Spine of a bench robot fish, indoors; 5 a year. Datum: s aft from the nose, z up from its middle, mm. All screws M2.
- Three 85 mm segments, centred at s 90, 175, 260, bend sideways 28° and spring back. Wires can spend 39 N·mm on each.
- Wire anchors: z ±5.5, s 66, 135, 141, 210, 216, 285. Tension screws: z 0, s 54, 129, 147, 204, 222, 296, adjustable by 2.
- Five 9 mm ribs slide on from the tail to s 104, 138, 176, 213, 252. Slots at least 1.3 wide; front pockets reach z ±19.6, 18.1, 16.6, 15.1, 13.6, length 4 (ribs 2, 4: 7.5, screwed at z ±12); 1.3 lower behind.
- Head, about z -7: rim at s 62; slot ±12.1 (s 30) to ±27.1 (s 63); screws ±30.5, s 65.5. Boards: screws s 37, and ±17 at s 57; header 5.1×20.3, s 47.
- Fin pocket: 11.4×12.3 from s 300.

One strip does the work of three hinges, so it must be springy and tough. Polycarbonate 1 mm thick and 17 mm high has a stiffness of 2350 × 17 / 12 = 3330 N·mm². Of the 57 mm between the middle segment's ribs, the 6 mm bobbins on two tension screws stiffen 12. With the other 45 mm free, 28° takes 3330 × 0.489 / 45 = 36 N·mm of the 39 available. The outline is milled flat with a 1 mm cutter, since a laser would char the polycarbonate's edges, and the strip is bent only by its wires.

Ears stand up at each rib, from z ±19.5 at the first to ±13.5 at the last. Each rib passes the lower ears behind its seat and stops on its own. The ears in ribs 1, 3 and 5 are only 4 mm long, so the strip can bend on beneath them. Sloped gussets lead the ears into the edge.

The front widens into a plate for head and boards, with a window for the header and two wings for the head's screws. The tension screws get slots with 2 mm of travel, and a 12 mm high tongue enters the fin.

The model, in CadQuery:

```python
"""Backbone, bent as its wires hold it. The origin is at s 138, in the middle of the second rib; there x runs aft and z up."""

import math
import cadquery as cq

BODY_LENGTH = 300
STRIP_T = 1
STRIP_H = 17
BAYS = [(72, 96, 3), (112, 124, 3), (150, 168, 6), (184, 201, 6), (225, 244, 2), (260, 276, 2)]  # from, to, degrees that the wires hold it bent
EAR_H, EAR_STEP = 11, 1.5  # the ears are lower from rib to rib, so that each rib slides on from the tail as far as its own
EAR_L = (7.5, 4)  # in ribs 2 and 4; and in ribs 1, 3 and 5, under which the strip bends on
EAR_GUSSETS = (3, 1.2)  # front and rear
TONGUE_L = 11  # inside the fin's root
TONGUE_H = 12
PLATE_FRONT = (30, 12)  # the backbone's plate inside the head: s, half height
PLATE_REAR = (63, 27)
M2_HOLE = 2.2
RIBS = {1: (104, 84, 87, 4.5), 2: (138, 90, 90, 4), 3: (176, 81, 77, 2), 4: (213, 63, 58, 1.5), 5: (252, 41, 36, 0.5)}
RIB_S = {n: rib[0] for n, rib in RIBS.items()}
RIB_W = 9
SCREWED_RIBS = (2, 4)  # unscrewed, they slide aft and lay the terminals bare, so that a muscle can be changed
RIB_SCREW_Z = 12
HEAD_L = 62
HEAD_DROP = 7
KEEPER_S, KEEPER_R = 65.5, 30.5  # two screws from the left hold the plate's wings to lugs on the head's rim
LUG_W = 6
LUG_END = 69
SEGMENT = 85
SPAN = SEGMENT - 4  # anchor screws to apex screw
LAST_APEX = 296
ANCHOR_Z = 5.5
ANCHOR_OFF = 3  # anchors from the middle of ribs 2 and 4
APEX_OFF = SPAN + ANCHOR_OFF - (RIB_S[4] - RIB_S[2])  # the apex lies this far beyond the next of them
TENSION_TRAVEL = 2  # the apex screw is set in its slot to leave the cold wire 0.6 slack, which the bend to the other side takes up
LEFT, RIGHT = -1, 1
MUSCLES = [  # s of the anchors, side, turn of the upper and the lower solder tag
    (RIB_S[2] + APEX_OFF - SPAN, RIGHT, -45, 45),
    (RIB_S[2] - ANCHOR_OFF, LEFT, -45, 45),
    (RIB_S[2] + ANCHOR_OFF, RIGHT, -45, 45),
    (RIB_S[4] - ANCHOR_OFF, LEFT, -45, 45),
    (RIB_S[4] + ANCHOR_OFF, RIGHT, -45, 45),
    (RIB_S[4] - APEX_OFF + SPAN, LEFT, -140, 40),
]
PCB_HOLES = [(37, 0), (57, 17), (57, -17)]
STACK_S = 47
STACK_WINDOW = (6.4, 21.6)


def along(s, root=0):
    """The backbone's frame at s, seen from its frame at root: x aft, z up."""
    if root:
        return along(root).inverse * along(s)
    place, reached = cq.Location((0, 0, 0)), 0
    for start, end, angle in BAYS:
        if s > start:
            radius, bent = (end - start) / math.radians(angle), min(s, end) - start
            turn = cq.Location((0, 0, 0), (0, 0, 1), -angle * bent / (end - start))
            place = place * cq.Location((start - reached, -radius, 0)) * turn * cq.Location((0, radius, 0))
            reached = start + bent
    return place * cq.Location((s - reached, 0, 0))


def slot_of(s, side):
    """The middle of the slot for a muscle's apex screw."""
    return min(s + side * SPAN, LAST_APEX)


def ear_top(n):
    return STRIP_H / 2 + EAR_H - (n - 1) * EAR_STEP


def both_edges(half):
    """An outline from its upper half, which runs aft."""
    return [(s, -z) for s, z in half] + half[::-1]


def sheet(outline, drop=0):
    """A piece of the strip's thickness, from its outline in s and z."""
    return cq.Workplane("XZ", origin=(0, 0, -drop)).polyline(outline).close().extrude(STRIP_T / 2, both=True)


def holes(points, drop=0):
    """Cutters for M2 screws."""
    return cq.Workplane("XZ", origin=(0, 0, -drop)).pushPoints(points).circle(M2_HOLE / 2).extrude(STRIP_T, both=True)


def backbone_blank():
    """The backbone in the flat: x is s, z is up."""
    edge, (front_gusset, rear_gusset) = STRIP_H / 2, EAR_GUSSETS
    blank = sheet(both_edges([(STACK_S, edge), (BODY_LENGTH, edge)]))
    for n, s in RIB_S.items():  # ears
        front, rear, top = s - RIB_W / 2, s - RIB_W / 2 + EAR_L[n % 2], ear_top(n)
        blank = blank.union(sheet(both_edges([(front - front_gusset, edge), (front, (edge + top) / 2), (front, top), (rear, top), (rear, edge + rear_gusset), (rear + rear_gusset, edge)])))
    blank = blank.cut(holes([(RIB_S[n], way * RIB_SCREW_Z) for n in SCREWED_RIBS for way in (-1, 1)]))

    # the plate that carries head and boards, and its wings
    blank = blank.union(sheet(both_edges([PLATE_FRONT, PLATE_REAR]), HEAD_DROP))
    wing_top, wing_root = KEEPER_R + LUG_W / 2, PLATE_REAR[1] - 7
    for way in (-1, 1):
        wing = [(HEAD_L, wing_root), (PLATE_REAR[0], wing_root), (LUG_END, wing_top - LUG_W), (LUG_END, wing_top), (HEAD_L, wing_top)]
        blank = blank.union(sheet([(s, way * z) for s, z in wing], HEAD_DROP))
    blank = blank.cut(holes([*PCB_HOLES, (KEEPER_S, KEEPER_R), (KEEPER_S, -KEEPER_R)], HEAD_DROP))
    window = cq.Workplane("XZ", origin=(STACK_S, 0, -HEAD_DROP)).box(*STACK_WINDOW, 2 * STRIP_T).edges("|Y").fillet(1)
    blank = blank.cut(window)

    # the tongue for the fin
    tongue = cq.Workplane("XZ", origin=(BODY_LENGTH, 0, 0)).box(2 * TONGUE_L, TONGUE_H, STRIP_T).edges("|Y").fillet(1.5)
    blank = blank.union(tongue)

    anchors = [(s, way * ANCHOR_Z) for s, *_ in MUSCLES for way in (1, -1)]
    slots = (
        cq.Workplane("XZ")
        .pushPoints([(slot_of(s, side), 0) for s, side, *_ in MUSCLES])
        .slot2D(TENSION_TRAVEL + M2_HOLE, M2_HOLE)
        .extrude(STRIP_T, both=True)
    )
    return blank.cut(holes(anchors)).cut(slots)


blank, limits = backbone_blank(), [0, *(s for bay in BAYS for s in bay[:2]), 2 * BODY_LENGTH]
backbone = cq.Workplane("XY")
for front, rear in zip(limits[::2], limits[1::2]):  # straight under ribs and screws
    stretch = cq.Workplane("XY", origin=((front + rear) / 2, 0, 0)).box(rear - front, 2 * STRIP_T, 100)
    straight = blank.intersect(stretch).val()
    backbone = backbone.union(cq.Workplane(obj=straight.moved(along(front, RIB_S[2]) * cq.Location((-front, 0, 0)))))
for front, rear, angle in BAYS:  # sprung between them
    radius = (rear - front) / math.radians(angle)
    bend = cq.Workplane("YZ").rect(STRIP_T, STRIP_H).revolve(angle, (-radius, 0, 0), (-radius, -1, 0)).val()
    backbone = backbone.union(cq.Workplane(obj=bend.moved(along(front, RIB_S[2]))))

result = backbone
```
